- Finger lever on the nose of a plug-in module: it unlocks the module, then serves as the handle that pulls it out.
- Datum (mm): pivot axis; y rearward, z up.
- Pivots: Ø1.0 pins in side faces 12.3 apart; their heads' inner faces are 13.6 apart.
- Nose: flat top at z 9.1, from y 1.6 rearward. A ridge at its middle stands 0.15 above a notch, whose floor is at z 8.85, centred at y 0.4.
- Slider to push: front face at y -0.55, 6.8 wide, z -2.05 to 0.65; it must move 2.25 rearward as the lever swings 90° forward and down.
- Open stop: a ceiling of the nose at z 0.75, y 1.1 to 2.2, outside x ±3.5.
- Loads: 12.5 N pull when open; 11 N from the slider.
- Neighbouring modules: 14.25 apart.
- 200,000 a year.

The lever has to straddle the nose and stay inside the neighbours' spacing, so its sides must be thin: 0.4 sheet, 13.4 wide outside, with 0.15 beside the nose, but only 0.05 where the legs' recesses bulge 0.1 inward. A progressive die and a folding tool make it from one strip.

Pulled open, the top bar bends across its thin direction. 12.5 N over 13 mm on a 2.4 x 0.4 section gives 320 to 635 MPa, depending on how stiff the corners are. Half-hard 304, yield 760 MPa, takes that.

The strip's two ends nearly meet under the pivot, as a crossbar. Its lower face is 1.7 from the axis, so after 90° it stands 1.7 behind it: 0.55 + 1.7 = 2.25 of push. Wider feet at its ends meet the ceiling and stop the swing.

A dimple 0.25 high drops into the notch and holds the lever shut. A bent tab gives a fingernail its grip. The Ø1.1 eyes lie close to bends, so they are drilled after folding.

The model, in CadQuery:

```python
"""Bail, shut. The pivot axis, the brief's datum, lies at y -8.0, z 0.3 here."""

from math import cos, radians, sin, tan
import cadquery as cq

NOSE_TOP = 9.4
SHEET = 0.4
BAIL_W = 13.4
BAR_Y = (-8.8, -6.4)
PIVOT_Y = -8.0
PIVOT_Z = 0.3
EYE_D = 1.1
LEG_FRONT, LEG_REAR, LEG_LOW, LEG_KNEE_Z, HEEL_R = -9.4, -6.2, -0.6, 6.0, 1.5
CAM_Y, CAM_GAP, FOOT_X, FOOT_Y = -8.55, 0.2, 3.8, (-9.2, -7.25)  # the crossbar's rear edge, and its wider feet
LIFT_W, LIFT_L, LIFT_ANGLE, LIFT_R = 1.8, 0.7, 40, 0.4
DIMPLE_D, DIMPLE_H, RECESS_H = 0.5, 0.25, 0.1
BAR_RECESS = (3.2, 3.9, 1.3)  # centre, length, width; clear of the bends
LEG_RECESS = (-7.85, 5.1, 6.4, 0.9, 86)  # y, z, length, width, angle; straight
BAR_TOP, BAR_MID, LIFT_ROOT = NOSE_TOP + SHEET, sum(BAR_Y) / 2, BAR_Y[0] - 0.5
CAM_Z = LEG_LOW - 2 * SHEET
LEG = [(FOOT_Y[0], CAM_Z), (FOOT_Y[1], CAM_Z), (FOOT_Y[1], LEG_LOW), (LEG_REAR, PIVOT_Z), (BAR_Y[1], LEG_KNEE_Z),
       (BAR_Y[1], BAR_TOP), (BAR_Y[0], BAR_TOP), (BAR_Y[0], NOSE_TOP - SHEET), (LEG_FRONT, LEG_KNEE_Z),
       (LEG_FRONT, PIVOT_Z), (FOOT_Y[0], LEG_LOW)]


def emboss(length, width, radius, height):
    """A form sunk into the bail from z = 0: the bulge that it adds behind, and the hollow that it leaves."""
    if length == 2 * radius:
        outline = cq.Sketch().circle(radius)
    else:
        outline = cq.Sketch().rect(length, width).vertices().fillet(radius)
    hollow = cq.Workplane("XY", origin=(0, 0, -height)).placeSketch(outline).extrude(height, taper=-45).val()
    return hollow.moved(cq.Location((0, 0, -SHEET))), hollow


# the strip, folded to a frame whose two ends form the crossbar
frame = (
    cq.Workplane("XY", origin=(0, (LEG_FRONT + LEG_REAR) / 2, (CAM_Z + BAR_TOP) / 2))
    .box(BAIL_W, LEG_REAR - LEG_FRONT, BAR_TOP - CAM_Z)
    .edges("|Y").fillet(2 * SHEET)
    .faces("|Y").shell(-SHEET)
)
gap = cq.Workplane("XY", origin=(0, BAR_MID, CAM_Z)).box(CAM_GAP, 10, 2 * SHEET)
side = (
    cq.Workplane("YZ", origin=(-BAIL_W, 0, 0))
    .polyline(LEG).close()
    .moveTo(PIVOT_Y, PIVOT_Z).circle(EYE_D / 2)
    .extrude(2 * BAIL_W)
    .edges(cq.selectors.NearestToPointSelector((0, LEG_REAR, PIVOT_Z))).fillet(HEEL_R)
)
# room for the slider's head
room = (
    cq.Workplane("XY", origin=(0, (CAM_Y + LEG_REAR) / 2, CAM_Z))
    .rect(2 * FOOT_X, LEG_REAR - CAM_Y)
    .extrude(SHEET)
    .edges("|Z").fillet(SHEET / 2)
)
bail = frame.cut(gap).intersect(side).cut(room)

# finger tab
angle = radians(LIFT_ANGLE)
top = BAR_TOP - SHEET / 2
tip = (LIFT_ROOT - LIFT_L * cos(angle), top - LIFT_L * sin(angle))
dy, dz = SHEET / 2 * sin(angle), SHEET / 2 * cos(angle)
mitre = SHEET / 2 * tan(angle / 2)
tab = (
    cq.Workplane("YZ", origin=(-LIFT_W / 2, 0, 0))
    .polyline([
        (BAR_Y[0], BAR_TOP),
        (LIFT_ROOT - mitre, BAR_TOP),
        (tip[0] - dy, tip[1] + dz),
        (tip[0] + dy, tip[1] - dz),
        (LIFT_ROOT + mitre, BAR_TOP - SHEET),
        (BAR_Y[0], BAR_TOP - SHEET),
    ])
    .close()
    .extrude(LIFT_W)
    .edges(cq.selectors.NearestToPointSelector((0, LIFT_ROOT - mitre, BAR_TOP))).fillet(2 * SHEET)
    .edges(cq.selectors.NearestToPointSelector((0, LIFT_ROOT + mitre, BAR_TOP - SHEET))).fillet(SHEET)
    .faces("<Y").edges("not |X").fillet(LIFT_R)
)
bail = bail.union(tab)

# dimple, and the recesses of bar and legs
bar_x, bar_l, bar_w = BAR_RECESS
leg_y, leg_z, leg_l, leg_w, leg_angle = LEG_RECESS
forms = [(cq.Location((0, BAR_MID, BAR_TOP)), emboss(DIMPLE_D, DIMPLE_D, DIMPLE_D / 2, DIMPLE_H))]
for way in (-1, 1):
    forms.append((cq.Location((way * bar_x, BAR_MID, BAR_TOP)), emboss(bar_l, bar_w, 0.3, RECESS_H)))
    leg_place = (
        cq.Location((way * BAIL_W / 2, leg_y, leg_z), (1, 0, 0), leg_angle - 90)
        * cq.Location((0, 0, 0), (0, 1, 0), way * 90)
    )
    forms.append((leg_place, emboss(leg_l, leg_w, 0.4, RECESS_H)))
for place, (bulge, hollow) in forms:
    bail = bail.union(cq.Workplane(obj=bulge.moved(place))).cut(cq.Workplane(obj=hollow.moved(place)))

result = bail
```
